The front bumper of a robot vacuum cleaner slides 4 mm on two of these parts, which guide it, hold it up and stop it at both ends, even when 1.3 kg meets a wall at 0.2 m/s (0.026 J). Each stands on the flat end of a boss whose pilot takes a 2.6 x 8 mm tapping screw, with a head 4.9 mm wide and 2.2 high. Measured down from that face, the bumper's ABS tab, up to 2.3 mm thick, is centred at 1.3 mm, its slot has round ends 8 mm wide and flanks 8.4 apart, and the robot's underside lies at 5 mm; sand and dust get in, and 200,000 are needed a year.

The screw must be tight while the tab stays free, so a shouldered sleeve takes the clamping. I mould it in PA6, which slides well on ABS.

The barrel is 8 mm across, to fill the slot's round ends, and 2.6 mm long, which leaves the 2.3 mm tab 0.3 mm of play. A blow at the end of travel lands on the barrel and not on the thread.

The flange is 12 mm wide and 1.1 thick, and overlaps each flank of the slot by 1.8 mm. The screw's head sinks into a 5.5 mm recess with 1.5 mm of floor, which leaves 6.5 mm of screw for the boss. The whole sleeve is 3.7 mm high, so it stays 1.3 mm inside the underside. The mould parts under the flange.

The part in build123d (millimetres):

```python
"""Sleeve. Shoulder sleeve of the bumper's tabs; the screw's head sinks into it. Drawn upside down: the boss's face is z = 0, and +z points down in the robot."""

import math
from build123d import *

THIN = 1.5
DRAFT, FINE = 1, 0.6  # draft of walls, and of ribs, bosses and bores
CLEAR = 2.9
SLEEVE_D, SLEEVE_L, SLEEVE_FLANGE = 8, 2.6, (12, 1.1)
LOW = (Align.CENTER, Align.CENTER, Align.MIN)


def lean(height, draft=DRAFT):
    return height * math.tan(math.radians(draft))


def peg(at, d, z0, z1, draft=FINE):
    """A round pin or hole of diameter d at z0, narrowing toward z1."""
    plane = Plane((at[0], at[1], z0), x_dir=(0.6, 0.8, 0), z_dir=(0, 0, z1 - z0))
    if not draft:
        return Solid.make_cylinder(d / 2, abs(z1 - z0), plane)
    return Solid.make_cone(d / 2, d / 2 - lean(abs(z1 - z0), draft), abs(z1 - z0), plane)


flange_d, flange_t = SLEEVE_FLANGE
with BuildPart() as sleeve:
    Cylinder(SLEEVE_D / 2, SLEEVE_L, align=LOW)
    chamfer(sleeve.edges().sort_by(Axis.Z)[0], 0.3)
    add(peg((0, 0), flange_d, SLEEVE_L, SLEEVE_L + flange_t))
    add(peg((0, 0), 5.5, SLEEVE_L + flange_t, THIN), mode=Mode.SUBTRACT)
    Cylinder(CLEAR / 2, THIN, align=LOW, mode=Mode.SUBTRACT)

result = sleeve.part
```
